- Protects the motor end of a quadcopter arm and serves as its landing foot.
- Datum: motor axis, on the arm's underside; x toward the tip, z up.
- The arm end is 5.5 mm thick. Its outline has corners at (21.8, 0), (7.2, ±10.8), (0, ±9.2), (-7.8, ±12.5) and (-18, ±4.7), with radii of 5.6, 5, 10, 4 and 18 mm.
- The motor stands on top: 25 mm base, 29 mm bell that turns 4 mm above the arm.
- Its M3 screws come from below, on 16 or 19 mm circles, with 5.7 mm heads.
- The ground is at z = -5.7; the frame's lowest metal is at z = -5.45.
- It must go on by hand and stay on before the motor is fitted.
- Crash load: 300 N from below. Grit and wet grass.
- Needed: 4,000 a year.

A part that springs over the arm and takes knocks must be soft and tough, so it is TPU. At 4,000 a year it is moulded, with 1° of draft on the outside of the walls. Inside they stand square, to fit the arm, and the soft part is stripped off its core, lip and all.

It is a cup with walls about 2 mm thick and a 2.7 mm floor. The walls wrap just past the widest lobes of the arm end and stop there. They spring open as the guard slides on from the tip, then hold it. A lip 2 mm thick hooks over the tip. It stays 13 mm from the motor axis, 0.5 mm clear of the base, and 2 mm under the bell.

The motor screws pass through slots in the floor and clamp the guard as well. Under the inner half a skid reaches down 3 mm to the ground, so the metal stays 0.25 mm clear. Channels 6.2 mm wide in the skid let the screw heads reach the floor.

The model, in FreeCAD:

```python
"""Motor guard. A cup under the motor pad, with a lip over the tip and a skid under its inner half."""

import math

import FreeCAD as App
import Part
from FreeCAD import Vector

FAR = 80  # reach of cuts and trims that run right through
PLATE_T = 2.5
ARM_T = 5.5
Z_LOWER = 3.2  # the guards' skids hold the lower plate this far off the floor
Z_ARM = Z_LOWER + PLATE_T
M3_HOLE = 3.2
BUTTON_SEAT = 6.2
ARM_PAD = [(21.8, 0, 5.6), (7.2, 10.8, 5), (0, 9.2, 10), (-7.8, 12.5, 4), (-18, 4.7, 18)]
ARM_SHANK = [(-65, 5.7, 80), (-83.5, 8.6, 6)]
ROOT_HALF, ROOT_CORNER, ROOT_TIP = 5, -100, -104
ARM_ROOT = [(-89.5, ROOT_HALF, 6), (ROOT_CORNER, ROOT_HALF, 1.5), (ROOT_TIP, 0, 1.5)]
MOTOR_PATTERNS = (16, 19)  # 2306 motor, M3, between opposite holes
SHAFT_RELIEF = 8.8
GUARD_OUTLINE = [(26.7, 0, 8.4), (7.8, 12.7, 6.6), (0, 11.2, 8.3), (-8.2, 14.8, 5.5), (-16.3, 8.8, 3), (-18, 0, 20)]
GUARD_MOUTH = [(-11, 9, 0), (-13.7, 15, 0), (-FAR, 15, 0)]  # the walls end just past the pad's widest lobes
GUARD_FLOOR, GUARD_LIP, GUARD_BEVEL, GUARD_DRAFT = 2.7, 2, 1.3, 1  # the outsides of the walls have draft for the mould
LIP_EDGE = [(17.2, 0, 2.5), (11.8, 5, 8), (10.4, 9.3, 0.8), (8.8, 10.7, 1), (8.8, FAR, 0), (FAR, FAR, 0)]
SKID_H = Z_ARM - GUARD_FLOOR
SKID_TOP = [(2.5, 0, 20), (1.5, 9.3, 2), (-8.2, 12.9, 4.5), (-15, 7.9, 2.5), (-16.4, 0, 19)]
SKID_SOLE = [(-1, 0, 20), (-2, 8, 1.5), (-8.6, 9.8, 3), (-14.4, 6.6, 2), (-15.4, 0, 17)]


def rounded(corners, z=0, inset=0):
    """A wire through corners (x, y, radius). An inset needs round corners in anticlockwise order."""
    points = [Vector(x, y, z) for x, y, r in corners]
    bends = []
    for i, corner in enumerate(points):
        r = corners[i][2]
        if not r:
            bends.append([corner])
            continue
        back = (points[i - 1] - corner).normalize()
        ahead = (points[(i + 1) % len(points)] - corner).normalize()
        half_angle = back.getAngle(ahead) / 2
        inward = (back + ahead).normalize()
        centre = corner + inward * (r / math.sin(half_angle))
        reach = r / math.tan(half_angle)
        bend = [corner + back * reach, centre - inward * r, corner + ahead * reach]
        scale = 1 - math.copysign(inset, ahead.cross(back).z) / r  # hollow corners grow with the inset
        bends.append([centre + (p - centre) * scale for p in bend])
    edges = []
    for i, bend in enumerate(bends):
        edges.append(Part.LineSegment(bends[i - 1][-1], bend[0]).toShape())
        if len(bend) == 3:
            edges.append(Part.Arc(*bend).toShape())
    return Part.Wire(edges)


def prism(corners, z, height):
    """A block with rounded corners that stands on z."""
    return Part.Face(rounded(corners, z)).extrude(Vector(0, 0, height))


def along(half):
    """Completes a half outline about the X axis."""
    return half + [(x, -y, r) for x, y, r in reversed(half) if y]


def radial_slots(near, far, width, z, depth):
    """Four slots down from z, with their end centres at the radii near and far."""
    r = width / 2
    outline = Part.Wire([
        Part.LineSegment(Vector(near, -r, z), Vector(far, -r, z)).toShape(),
        Part.Arc(Vector(far, -r, z), Vector(far + r, 0, z), Vector(far, r, z)).toShape(),
        Part.LineSegment(Vector(far, r, z), Vector(near, r, z)).toShape(),
        Part.Arc(Vector(near, r, z), Vector(near - r, 0, z), Vector(near, -r, z)).toShape(),
    ])
    slot = Part.Face(outline).extrude(Vector(0, 0, -depth))
    return [slot.rotated(Vector(0, 0, 0), Vector(0, 0, 1), 45 + 90 * i) for i in range(4)]


def motor_slots(width):
    """Four radial slots that take both motor patterns."""
    return radial_slots(MOTOR_PATTERNS[0] / 2, MOTOR_PATTERNS[1] / 2, width, 0, Z_ARM)


# the walls lean in from the top of the bevel
slope = math.tan(math.radians(GUARD_DRAFT))
outline = along(GUARD_OUTLINE)
guard = Part.makeLoft([
    rounded(outline, -GUARD_FLOOR, GUARD_BEVEL - GUARD_BEVEL * slope),
    rounded(outline, GUARD_BEVEL - GUARD_FLOOR),
    rounded(outline, ARM_T + GUARD_LIP, (ARM_T + GUARD_LIP + GUARD_FLOOR - GUARD_BEVEL) * slope),
], True, True)

lip_trim = Part.makeBox(FAR, FAR, GUARD_LIP, Vector(-FAR / 2, -FAR / 2, ARM_T))
guard = guard.cut(lip_trim.cut(prism(along(LIP_EDGE), ARM_T, GUARD_LIP)))

skid = Part.makeLoft([rounded(along(SKID_SOLE), -Z_ARM), rounded(along(SKID_TOP), -GUARD_FLOOR)], True, True)
guard = guard.fuse(skid).removeSplitter()

guard = guard.cut(prism(along(ARM_PAD + ARM_SHANK + ARM_ROOT), 0, ARM_T))
guard = guard.cut(prism(along(GUARD_MOUTH), 0, ARM_T))
guard = guard.cut(Part.makeCylinder(SHAFT_RELIEF / 2, FAR, Vector(0, 0, -FAR / 2)))
for slot in motor_slots(M3_HOLE):
    guard = guard.cut(slot)

# room for the heads of the motor screws
guard = guard.cut(Part.makeCylinder(SHAFT_RELIEF / 2 + 1, SKID_H, Vector(0, 0, -Z_ARM)))
for slot in radial_slots(0, MOTOR_PATTERNS[1] / 2, BUTTON_SEAT, -GUARD_FLOOR, SKID_H):
    guard = guard.cut(slot)

result = guard.removeSplitter()
Part.show(result)
```
